Two of these pins let a crawler's hood tip up through 65 degrees. Each joins a lug on the frame to a lug on the hood. Both lugs are 6 mm thick with 12.2 mm holes, and they stand side by side with a gap of 0.5 mm.

The hood's front wall is 18 mm from the pin's axis, so nothing may reach that far. The pin goes in from the middle of the machine, and a fitter must be able to take it out with hand tools when the hood comes off. Gas struts load it with up to 1.5 kN. It moves a few times a day, among dust and splashes. We build 100 machines a year.

The load is small: 1,500 N on the 112 mm² of a 12 mm pin is 13 MPa of shear. So the material can be chosen for the lathe. Free-cutting steel suits a pin that is turned, grooved and parted off from bar in one go, and zinc plating keeps it from rusting into the lugs.

The shank is 11.94 mm, which slides easily into 12.2 mm holes. A head 18 mm across and 4 mm thick stops it on the inner side, 9 mm clear of the hood's wall.

On the outer side a groove 1.3 mm wide and 10 mm in diameter takes a standard E-clip, which comes off with a screwdriver. The groove starts 13 mm from the head. The lugs and their gap fill 12.5 mm, so the hinge keeps 0.5 mm of end play and can't bind under paint. The tip has a 0.8 mm chamfer to find the second hole.

CAD program (FreeCAD, mm):

```python
"""Hinge pin."""

from math import hypot

import FreeCAD as App
import Part
from FreeCAD import Vector

HINGE_D = 12
LUG_T = 6


def chamfered(points):
    """Corners (r, z) of a turned section; a third number breaks that corner."""
    out = []
    for k, p in enumerate(points):
        if len(p) < 3:
            out.append(p)
            continue
        for q in (points[k - 1], points[(k + 1) % len(points)]):
            share = p[2] / hypot(q[0] - p[0], q[1] - p[1])
            out.append((p[0] + (q[0] - p[0]) * share, p[1] + (q[1] - p[1]) * share))
    return out


def section(points):
    corners = [Vector(r, 0, z) for r, z in chamfered(points)]
    return Part.Face(Part.makePolygon(corners + corners[:1]))


def groove(r, to, z, half):
    return [(r, z - half), (to, z - half), (to, z + half), (r, z + half)]


HINGE_GRIP, CLIP_D, CLIP_GROOVE = 2 * LUG_T + 1, 10, 1.3  # groove for a DIN 6799 clip
HINGE_PIN = [
    (0, -4),
    (9, -4, 0.8),
    (9, 0),
    (HINGE_D / 2 - 0.03, 0),
    *groove(HINGE_D / 2 - 0.03, CLIP_D / 2, HINGE_GRIP + CLIP_GROOVE / 2, CLIP_GROOVE / 2),
    (HINGE_D / 2 - 0.03, HINGE_GRIP + 5, 0.8),
    (0, HINGE_GRIP + 5),
]

result = section(HINGE_PIN).revolve(Vector(0, 0, 0), Vector(0, 0, 1), 360)
Part.show(result)
```
